- The cross member at the top of a dummy's inner frame; both arm drives and the head hang on it.
- Datum: the figure's middle plane, x positive to its left, on the bar's own axis.
- From below: a 25 × 25 steel spine, welded on at x = 0.
- Front face, 12.5 from the axis: the right drive's plate on M6 bolts at x = -112 and -37, and the head's bracket at x = -13 and 13.
- Top face, 12.5 above the axis: the left drive's bracket on M6 bolts at x = 114 and 162.
- Loads: 150 N fore and aft, and a 50 N knock at the right cuff, at x = -734.
- Dry, inside a shell. 600 a year.

Bolts on two faces and a welded spine suit square tube: 25 × 25 × 1.5 in S235, the same section as the spine, sawn to 301. It runs from x = -126 to 175, so the end holes are centred 14 and 13 from the ends.

The worst section is at the head's bolt at x = -13. A fore-and-aft knock gives 50 × 0.72 = 36 N m there. With the holes taken off, that is about 55 MPa against 235.

Bolts right through would squash a 1.5 mm wall. So each 6.6 hole is opened to 10.4 in the wall on the nut's side, at the rear and underneath. A sleeve 10 across slips in there, stands on the inside of the far wall and takes the clamping force.

Saw, drill, weld and powder need no tooling of their own.

The model, in CadQuery:

```python
"""Shoulder bar. Z runs along it from its right end, the brief's x = -126; X points up and Y to the figure's front.
So FRONT_WALL is the bar's rear wall, and SIDE_WALL its underside."""

import cadquery as cq

M6_HOLE = 6.6
TUBE, TUBE_WALL, TUBE_R = 25, 1.5, 3
CRUSH_HOLE = 10.4
BAR_ENDS = (-126, 175)
NECK_BOLT = 13
RIGHT_BOLTS = (-112, -37)
LEFT_BOLTS = (114, 162)


def across(plane, spots, d, reach=700):
    """Round bars through the spots of a plane, for holes."""
    return cq.Workplane(plane).pushPoints(spots).circle(d / 2).extrude(reach, both=True)


def square_tube(length):
    """Along Z from 0."""
    bore = TUBE - 2 * TUBE_WALL
    outside = cq.Workplane("XY").rect(TUBE, TUBE).extrude(length).edges("|Z").fillet(TUBE_R)
    inside = cq.Workplane("XY").rect(bore, bore).extrude(length).edges("|Z").fillet(TUBE_R - TUBE_WALL)
    return outside.cut(inside)


BAR_BOLTS = [*RIGHT_BOLTS, -NECK_BOLT, NECK_BOLT]


def crush_holes(plane, spots):
    """Bolt holes across a square tube; the wall on the plane is opened up for the crush tubes."""
    return across(plane, spots, M6_HOLE).union(across(plane, spots, CRUSH_HOLE, 5))


FRONT_WALL = cq.Plane.named("XZ", origin=(0, -TUBE / 2, 0))
SIDE_WALL = cq.Plane.named("YZ", origin=(-TUBE / 2, 0, 0))

result = (
    square_tube(BAR_ENDS[1] - BAR_ENDS[0])
    .cut(crush_holes(FRONT_WALL, [(0, x - BAR_ENDS[0]) for x in BAR_BOLTS]))
    .cut(crush_holes(SIDE_WALL, [(0, x - BAR_ENDS[0]) for x in LEFT_BOLTS]))
)
```
